- Leads the exhaust of a 48 kW two-stroke out of a helicopter's silencer and away from the plastic tail.
- The silencer is a stainless 304 cylinder, 127 mm across and 340 mm long, that lies fore and aft and runs 3° down and 5° outboard to the rear. Datum: the centre of its rear end.
- The pipe leaves on the axis, through a 1.5 mm end plate, and is welded to it.
- A plastic tailplane starts 270 mm behind the datum, with its underside 66 mm above it. A plastic fin starts 280 mm behind and 72 mm outboard of the datum, and its lower edge is about 200 mm below the silencer's axis.
- It sees hot gas inside, rain outside, and the engine's shaking.
- 30 a year.

A straight pipe would blow hot gas at the fin and close under the tailplane. So the pipe turns down. It runs straight for about 18 mm outside the silencer, then bends 52° and ends 62 mm below the axis and 100 mm behind the datum. Followed on, the jet's centre is about 300 mm below the axis when it reaches the tailplane's front edge, and it is below the fin before it gets there.

One bend in one tube does this, with no joint in the hot gas. The tube is 35 × 1.5 mm in 304, which welds to the 304 end plate and stands both heat and rain. The bend's radius is 70 mm, twice the diameter, which a mandrel bender makes without flattening the tube. The front end reaches 110 mm into the silencer.

CAD program (build123d, mm):

```python
"""Tail pipe. The origin is the centre of its front end, 110 ahead of the brief's datum; z runs to the rear along the silencer's axis, and x points down."""

from dataclasses import dataclass
from build123d import *

EXHAUST_KNEE = (20, -340, 575)
EXHAUST_WAY = (-1, -0.09, -0.052)
TAIL_PIPE_D = 35
SILENCER_FROM = 345
SILENCER_L = 340
ON = (Align.CENTER, Align.CENTER, Align.MIN)
X, Y, Z = Vector(1, 0, 0), Vector(0, 1, 0), Vector(0, 0, 1)


def at(origin, way=Z, across=None):
    """A place whose z axis runs along way, with its x axis towards across."""
    way = Vector(way).normalized()
    return Plane(origin, z_dir=way, x_dir=None if across is None else Vector(across) - way * way.dot(Vector(across))).location


def point(place, *xyz):
    return (place * Pos(*xyz)).position


def heading(place, way=Z):
    return point(place, way) - place.position


def drilled(start, way, d, depth, mode=Mode.SUBTRACT):
    """A round hole from start along way."""
    with Locations(at(start, way)):
        Cylinder(d / 2, depth, align=ON, mode=mode)


@dataclass
class Tube:
    """A tube along the corners of its centre line, notched for the tubes that it is welded to. The piece starts along z from the first corner."""
    stock: tuple
    corners: list
    hosts: tuple = ()  # (a point on the other tube, its way, its diameter)
    radius: float = 0
    holes: tuple = ()  # (middle, way, diameter)

    @property
    def place(self):
        first, second, *rest = map(Vector, self.corners)
        ways = [rest[0] - second] if rest else [Vector(host[1]) for host in self.hosts] + [X, Y]
        return at(first, second - first, next(way for way in ways if way.cross(second - first).length > 1))

    @property
    def path(self):
        return [point(self.place.inverse(), Vector(corner)) for corner in self.corners]

    @property
    def cuts(self):
        """(start, way, diameter, depth) of the notches and holes."""
        back, reach = self.place.inverse(), self.stock[0]
        spans = [(spot, way, d, 2.5 * reach) for spot, way, d in self.hosts] + [(spot, way, d, reach / 2 + 1) for spot, way, d in self.holes]
        return [(point(back, Vector(spot) - Vector(way) * half), heading(back, way), d, 2 * half) for spot, way, d, half in spans]

    def mirrored(self):
        flip = lambda v: Vector(Vector(v).X, -Vector(v).Y, Vector(v).Z)
        hosts, holes = ([(flip(spot), flip(way), d) for spot, way, d in cuts] for cuts in (self.hosts, self.holes))
        return Tube(self.stock, [flip(corner) for corner in self.corners], hosts, self.radius, holes)


PIPE_WAY = Vector(EXHAUST_WAY).normalized()
SILENCER_PLACE = at(Vector(EXHAUST_KNEE) + PIPE_WAY * SILENCER_FROM, PIPE_WAY, -Y)
TAIL_PIPE = Tube((TAIL_PIPE_D, 1.5), [point(SILENCER_PLACE, 0, y, SILENCER_L + z) for y, z in ((0, -110), (0, 52), (-62, 100))], radius=70)
spec = TAIL_PIPE

d, wall = spec.stock
with BuildPart() as piece:
    with BuildLine() as line:
        FilletPolyline(*spec.path, radius=spec.radius) if spec.radius else Line(*spec.path)
    with BuildSketch():
        Circle(d / 2)
        Circle(d / 2 - wall, mode=Mode.SUBTRACT)
    sweep(path=line.wire())
    for cut in spec.cuts:
        drilled(*cut)

result = piece.part
```
